Between a model boat's plastic propeller and its thrust bearing, under water, one small part has to seat the propeller's hub and turn with the shaft. The shaft is 3.95 mm across, with flats 3.1 mm apart that run 11.2 mm from their shoulders to the nut's washer; the propeller's hub, 10 mm across and 10 mm long, shares that length and must be free to swell a little. On the other side is a loose nylon washer, 4.3 mm inside and 12 mm outside, and the thrust is 1.7 N at 8,100 rpm; 40,000 a year.

The shaft's shoulders are only 0.4 mm deep, about 1.4 mm² in all, which is a poor seat for a plastic hub. A flat steel washer on them gives the hub a full face and puts smooth steel, not the propeller, against the nylon.

It is blanked from 1 mm 304 stainless strip, pierced and cut in one stroke so that hole and rim are concentric, then tumbled to take the burr off the running face.

The thickness comes from the length available: 11.2 - 10 - 1 leaves 0.2 mm for the hub to swell before the nut would pinch it. The outside is 10 mm, the same as the hub and inside the nylon washer's edge. The hole copies the shaft's section with 0.1 to 0.15 mm of clearance, 4.1 mm across and 3.2 mm over the flats, so the washer slips on by hand yet must turn with the shaft.

The part in CadQuery (millimetres):

```python
"""Drive washer. It turns with the shaft, seats the propeller's hub and runs on the nylon thrust washer."""

import cadquery as cq

SHAFT_D = 4
FLATS = 3.1
PROP_HUB_D = 10
DRIVE_T = 1
DRIVE_HOLE = (SHAFT_D + 0.1, FLATS + 0.1)


def double_d(d, flats, height):
    slab = cq.Workplane("XY").rect(d + 1, flats).extrude(height)
    return cq.Workplane("XY").circle(d / 2).extrude(height).intersect(slab)


washer = (
    cq.Workplane("XY")
    .circle(PROP_HUB_D / 2)
    .extrude(DRIVE_T)
    .cut(double_d(*DRIVE_HOLE, DRIVE_T))
)

result = washer
```
